- Middle section of a radio-control servo's body. Datum: centre of the servo's base, x lengthwise, z up; mm.
- Cover meets it at z 4.7 (59.2 × 30.2), top case at z 34.6 (58.7 × 29.7).
- Motor, x 14.5, front at z 29.8: 21 × 25, boss 6.1 × 1.5, M2 holes at y ±7, 2 mm key hole 7 towards +x. Pinion 4.7 across; shaft ends at z 34.9.
- Sensor, x −15, below z 29.8: bush 6 × 4, shaft 4, screws at y ±8.5.
- Bearing 8 × 12 × 3.5, x −15, from z 38.6; 195 N sideways.
- Pins: 3 mm, x 1.5, foot z 27.6, 90 N; 2 mm, x 14.5, foot z 37.6.
- 22.8 mm wheel on the 3 mm pin, z 32.1 to 34.1, meshes with the motor pinion.
- Gear on the 2 mm pin: 10 mm hollow from z 34.6, rests at z 40.6.
- Screws 2.2 at x ±23.5, −6.3, 9.3; y ±12.3.
- Rubber lead grommet, neck 7.4 × 4.5, at the −x end, z 6.8.
- Control board, 1 mm thick, inside the walls on the cover's screw bosses, z 3.7 to 4.7; to be kept down from above.
- Petrol, dust. 50,000 a year.

Everything hangs on one deck, 1.8 mm thick, with its underside at the motor's front face. Glass-filled nylon, injection moulded, stands petrol and holds pressed pins.

- **Motor:** a 6.12 mm seat centres the boss and so sets the first mesh. A loose 1.8 mm peg only fixes the polarity.
- **Hood:** a 9 mm hood covers the motor pinion and is cut away where the wheel meshes. Its 5.6 mm boss rises to z 40.6 and grips the 2 mm pin over 3 mm.
- **Pedestal:** 9.3 mm across at its foot and hollow for the sensor's shaft. The bearing load bends it by 195 × 8.75 = 1,700 N mm, about 27 MPa at the foot before the ribs help.
- **3 mm pin:** pressed 4.3 mm deep into a boss with a cross rib.

Walls are about 1.8 mm thick, with a stepped lip at each seam. The long screw holes are cored from both ends and meet at z 20, which keeps the core pins short.

The part in build123d (millimetres):

```python
"""Middle case."""

import math
from collections import namedtuple
from build123d import *

LENGTH = 59
WIDTH = 30
BOW_R, CORNER_R = 28, 2.5
COVER_H, SEAM_Z = 4.7, 34.6
SEAM_V = 0.25
DRAFT, CORE_DRAFT = 0.5, 0.8
SLOPE, CORE_SLOPE = math.tan(math.radians(DRAFT)), math.tan(math.radians(CORE_DRAFT))
WALL = 1.7
SKIRT, LIP_PLAY, TOP_LIP, BOTTOM_LIP = 0.8, 0.1, 1.2, 1  # stepped lips locate the sections
RIB_T, LEAD_IN, INSIDE_R, SHUT_OFF_DRAFT = 1.1, 0.3, 0.5, 3
TAB_Z = 45
RIB_Y = WIDTH / 2 - WALL + 0.5  # ribs end inside the side walls
SEAM_INSET = (TAB_Z - SEAM_Z) * CORE_SLOPE
BASE_INSET = SEAM_INSET - (SEAM_Z - COVER_H) * SLOPE
SCREW_XS, SCREW_Y = (-23.5, -6.3, 9.3, 23.5), 12.3
SCREWS = [(x, side * SCREW_Y) for x in SCREW_XS for side in (-1, 1)]
POST_D = 4.3
CLEAR_D = 2.4
PILOT_D = 1.75
POST_WAIST_Z = 20
Stage = namedtuple("Stage", "module pinion wheel angle pinion_addendum wheel_addendum shift pinion_thin wheel_thin")
STAGE_1 = Stage(0.4, 9, 56, 20, 0.9, 1, 0.5, 0.05, 0.15)  # motor pinion and its wheel: 7 N on the teeth at stall; root stress 24 MPa in the brass pinion, 34 in the plastic wheel
STAGE_4 = Stage(1, 10, 23, 25, 1, 1, 0, 0.12, -0.06)  # last gear pair: 170 N on the teeth at stall; root stress 76 MPa in the steel pinion, 56 in the plastic wheel
OUTPUT_X = -15
MIDDLE_X = OUTPUT_X + STAGE_4.module * (STAGE_4.pinion + STAGE_4.wheel) / 2
MOTOR_X = MIDDLE_X + STAGE_1.module * (STAGE_1.pinion + STAGE_1.wheel) / 2
BEARING_SLIP = 0.03
PIN_PRESS = 0.02
BOSS_SLIP, PEG_PLAY = 0.02, 0.2  # the motor's boss sets the first mesh, the peg only clocks it
GREASE_GAP = 0.1
DECK_Z, DECK_T = 29.8, 1.8
DECK_TOP = DECK_Z + DECK_T
PEDESTAL_D, PEDESTAL_BORE, STOUT_RIB_T, PEDESTAL_RIB_H, DECK_RIB_H = 9.3, 5, 1.4, 4.6, 3
JOURNAL_L = 3.2  # shorter than its bearing, which leaves room for the gate marks on its end
POT_SEAT_D, MOTOR_SCREW_HOLE = 6.3, 2.4
HOOD_D, HOOD_H, HOOD_ROOF, HOOD_BOSS_D, HOOD_BOSS_H, HOOD_GAP, HOOD_OVERHANG = 9, 5.2, 1.4, 5.6, 3.8, 0.3, 0.25
THRUST_PAD_D, THRUST_PAD_H, PIN_BOSS, PIN_BOSS_H, CROSS_RIB_H = 6.4, 0.3, (7, 4.7), 3.6, 4.2
LEDGE_XS, LEDGE_Y, LEDGE_T, LEDGE_GAP = (OUTPUT_X, MIDDLE_X, 16.4), 11.4, 1.2, 0.15
POT_BOSS_D, POT_BOSS_H = 4.6, 6.2
MIDDLE_PIN_D, MIDDLE_PIN_L, MOTOR_PIN_D, MOTOR_PIN_L = 3, 28, 2, 18
PIN_TOP = 55.6
GEAR_1_Z = DECK_TOP + THRUST_PAD_H
GEAR_1_H = 6.6
GEAR_2_Z = 34.6
BELL_DEPTH = DECK_TOP + HOOD_H + HOOD_BOSS_H - GEAR_2_Z
GEAR_3_Z = GEAR_1_Z + GEAR_1_H + GREASE_GAP
LOWER_BEARING = (8, 12, 3.5, 9.4, 10.9)
OUTPUT_Z = GEAR_3_Z
POT_EAR_Y = 8.5
POT_BUSH_H = 4
MOTOR_BOSS_D = 6.1
MOTOR_SCREW_Y = 7
MOTOR_SEAT_D = MOTOR_BOSS_D + BOSS_SLIP
MOTOR_KEY_X, MOTOR_KEY_D, MOTOR_KEY_H = 7, 2, 1.6  # a hole in its front takes a peg of the deck, which fixes its turn and polarity
BOARD_Z = COVER_H - BOTTOM_LIP
BOARD_T = 1
LEAD_Z = 6.8
NOTCH = (7.1, 2 * (LEAD_Z - COVER_H))
UP = (Align.CENTER, Align.CENTER, Align.MIN)


def above(z, x=0):
    """A sketch plane that looks up."""
    return Plane((x, 0, z), x_dir=(1, 0, 0), z_dir=(0, 0, 1))


def below(z, x=0):
    """A sketch plane that looks down."""
    return Plane((x, 0, z), x_dir=(1, 0, 0), z_dir=(0, 0, -1))


def discs(plane, d, places=((0, 0),)):
    with BuildSketch(plane) as sketch:
        with Locations(*places):
            Circle(d / 2)
    return sketch.sketch


def bars(plane, length, width, places=((0, 0),), radius=0):
    with BuildSketch(plane) as sketch:
        with Locations(*places):
            RectangleRounded(length, width, radius) if radius else Rectangle(length, width)
    return sketch.sketch


def lead_ins(plane, d, places=((0, 0),), size=LEAD_IN):
    """Cutters for the chamfered mouths of holes that run into the plane's normal."""
    with BuildPart() as cutter:
        with Locations(plane), Locations(*places):
            Cone(d / 2 + size, d / 2 - size, 2 * size, align=UP)
    return cutter.part


def case_outline(plane, inset):
    """Flat sides and bowed ends, moved in by inset."""
    y, r, centre = WIDTH / 2 - inset, BOW_R - inset, LENGTH / 2 - BOW_R
    x = centre + math.sqrt(r * r - y * y)
    with BuildSketch(plane) as sketch:
        with BuildLine():
            ThreePointArc((x, -y), (centre + r, 0), (x, y))
            Line((x, y), (-x, y))
            ThreePointArc((-x, y), (-centre - r, 0), (-x, -y))
            Line((-x, -y), (x, -y))
        make_face()
        fillet(sketch.vertices(), CORNER_R - inset)
    return sketch.sketch


def room(plane, inset, depth, post_d=POST_D):
    """The drafted room inside the wall, round the screw posts."""
    with BuildPart() as hollow:
        extrude(case_outline(plane, inset), depth, taper=CORE_DRAFT)
        with Locations(plane), Locations(*SCREWS):
            Cone(post_d / 2, post_d / 2 + depth * SLOPE, depth, align=UP, mode=Mode.SUBTRACT)
        floor = hollow.faces().sort_by(Axis(plane.origin, plane.z_dir))[-1]
        fillet(floor.edges() + hollow.edges().filter_by(lambda e: e.bounding_box().size.Z > depth - 0.01), INSIDE_R)
    return hollow.part


def tip_radius(stage, teeth, shift):
    addendum = stage.pinion_addendum if teeth == stage.pinion else stage.wheel_addendum
    return stage.module * (teeth / 2 + addendum + shift)


def slip_journal(plane, bearing, length):
    """A moulded journal onto which the bore of a bearing slides."""
    with BuildPart() as journal:
        extrude(discs(plane, bearing[0] - BEARING_SLIP), length)
        chamfer(journal.edges().group_by(Axis.Z)[-1], LEAD_IN)
    return journal.part


def hood_room():
    """The room of the motor's boss and pinion, in the deck and under the hood."""
    with BuildPart() as hollow:
        extrude(discs(above(DECK_Z, MOTOR_X), MOTOR_SEAT_D), DECK_T)
        extrude(discs(above(DECK_TOP, MOTOR_X), MOTOR_SEAT_D), HOOD_H - HOOD_ROOF, taper=SHUT_OFF_DRAFT)
    return hollow.part


lip_top, journal_top = SEAM_Z + TOP_LIP, OUTPUT_Z + JOURNAL_L
pot_screws = [(OUTPUT_X, side * POT_EAR_Y) for side in (-1, 1)]
sweep_r, high = tip_radius(STAGE_1, STAGE_1.wheel, -STAGE_1.shift), HOOD_H + HOOD_BOSS_H
with BuildPart() as hood:  # carries the pin of gear 2 over the motor pinion; gear 1 slides in under its boss
    for z, d, top, gap in ((0, HOOD_D, HOOD_H, HOOD_GAP), (HOOD_H - HOOD_ROOF, HOOD_BOSS_D, high, -HOOD_OVERHANG)):
        extrude(discs(above(DECK_TOP + z, MOTOR_X), d), top - z, taper=1)
        with Locations((MIDDLE_X, 0, DECK_TOP)):
            Cone(sweep_r + gap, sweep_r + gap + high * SLOPE, high, align=UP, rotation=(0, 0, 180), mode=Mode.SUBTRACT)
with BuildPart() as peg:
    extrude(discs(above(0), MOTOR_KEY_D - PEG_PLAY), MOTOR_KEY_H)
    chamfer(peg.edges().group_by(Axis.Z)[-1], LEAD_IN)
with BuildPart() as case:
    extrude(case_outline(above(COVER_H), BASE_INSET), SEAM_Z - COVER_H, taper=DRAFT)
    chamfer(case.edges().group_by(Axis.Z)[0] + case.edges().group_by(Axis.Z)[-1], SEAM_V)
    # lips, motor chamber and gear tray
    extrude(case_outline(above(SEAM_Z), SEAM_INSET + SKIRT + LIP_PLAY), TOP_LIP, taper=SHUT_OFF_DRAFT)
    extrude(case_outline(below(COVER_H), BASE_INSET + SKIRT + LIP_PLAY), BOTTOM_LIP, taper=SHUT_OFF_DRAFT)
    add(room(above(BOARD_Z), BASE_INSET + WALL, DECK_Z - BOARD_Z), mode=Mode.SUBTRACT)
    add(room(below(lip_top), SEAM_INSET + WALL, lip_top - DECK_TOP), mode=Mode.SUBTRACT)
    # ledges that keep the board down, and a cross rib under the middle pin
    ledges = [(x, side * (LEDGE_Y + RIB_Y) / 2) for x in LEDGE_XS for side in (-1, 1)]
    extrude(bars(below(DECK_Z), LEDGE_T, RIB_Y - LEDGE_Y, ledges), DECK_Z - BOARD_Z - BOARD_T - LEDGE_GAP, taper=DRAFT)
    extrude(bars(below(DECK_Z, MIDDLE_X), RIB_T, 2 * RIB_Y), CROSS_RIB_H, taper=DRAFT)
    with BuildSketch(below(DECK_Z, MIDDLE_X)):
        SlotOverall(*PIN_BOSS, rotation=90)
    extrude(amount=PIN_BOSS_H, taper=DRAFT)
    extrude(discs(above(DECK_TOP, MIDDLE_X), THRUST_PAD_D), THRUST_PAD_H)
    # pedestal with the journal of an MR128 bearing, braced by ribs and the potentiometer's bosses
    extrude(discs(above(DECK_TOP, OUTPUT_X), PEDESTAL_D), OUTPUT_Z - DECK_TOP, taper=DRAFT)
    add(slip_journal(above(OUTPUT_Z, OUTPUT_X), LOWER_BEARING, JOURNAL_L))
    extrude(discs(above(DECK_TOP), POT_BOSS_D, pot_screws), POT_BOSS_H, taper=DRAFT)
    extrude(bars(above(DECK_TOP, OUTPUT_X), STOUT_RIB_T, 2 * POT_EAR_Y), PEDESTAL_RIB_H, taper=DRAFT)
    extrude(bars(above(DECK_TOP, OUTPUT_X), RIB_T, 2 * RIB_Y), DECK_RIB_H, taper=DRAFT)
    rib_l = LENGTH / 2 + OUTPUT_X - WALL + 0.3
    extrude(bars(above(DECK_TOP, OUTPUT_X - rib_l / 2), rib_l, RIB_T), DECK_RIB_H, taper=DRAFT)
    extrude(discs(above(DECK_Z, OUTPUT_X), POT_SEAT_D), POT_BUSH_H + LEAD_IN, taper=DRAFT, mode=Mode.SUBTRACT)
    extrude(discs(above(DECK_Z, OUTPUT_X), PEDESTAL_BORE), journal_top - DECK_Z, taper=DRAFT, mode=Mode.SUBTRACT)
    extrude(discs(above(DECK_Z), PILOT_D, pot_screws), DECK_T + POT_BOSS_H, taper=DRAFT, mode=Mode.SUBTRACT)
    add(lead_ins(above(DECK_Z, OUTPUT_X), POT_SEAT_D), mode=Mode.SUBTRACT)
    add(lead_ins(above(DECK_Z), PILOT_D, pot_screws), mode=Mode.SUBTRACT)
    # motor seat with its peg, and pin sockets
    with Locations(below(DECK_Z, MOTOR_X + MOTOR_KEY_X)):
        add(peg.part)
    add(hood.part)
    add(hood_room(), mode=Mode.SUBTRACT)
    add(lead_ins(above(DECK_Z, MOTOR_X), MOTOR_SEAT_D), mode=Mode.SUBTRACT)
    motor_screws = [(0, side * MOTOR_SCREW_Y) for side in (-1, 1)]
    extrude(discs(above(DECK_Z, MOTOR_X), MOTOR_SCREW_HOLE, motor_screws), DECK_T, mode=Mode.SUBTRACT)
    for x, d, length, mouth, size in ((MIDDLE_X, MIDDLE_PIN_D, MIDDLE_PIN_L, GEAR_1_Z, LEAD_IN), (MOTOR_X, MOTOR_PIN_D, MOTOR_PIN_L, GEAR_2_Z + BELL_DEPTH, LEAD_IN / 2)):
        extrude(discs(below(mouth, x), d - PIN_PRESS), mouth - PIN_TOP + length, mode=Mode.SUBTRACT)
        add(lead_ins(below(mouth, x), d, size=size), mode=Mode.SUBTRACT)
    # screw holes, cored from both ends
    extrude(discs(above(BOARD_Z), CLEAR_D + 2 * (POST_WAIST_Z - BOARD_Z) * SLOPE, SCREWS), POST_WAIST_Z - BOARD_Z, taper=DRAFT, mode=Mode.SUBTRACT)
    extrude(discs(below(lip_top), CLEAR_D + 2 * (lip_top - POST_WAIST_Z) * SLOPE, SCREWS), lip_top - POST_WAIST_Z, taper=DRAFT, mode=Mode.SUBTRACT)
    # notch for the strain relief
    extrude(bars(above(BOARD_Z, -LENGTH / 2), 6, NOTCH[0]), COVER_H + NOTCH[1] - BOARD_Z, taper=DRAFT, mode=Mode.SUBTRACT)

result = case.part
```
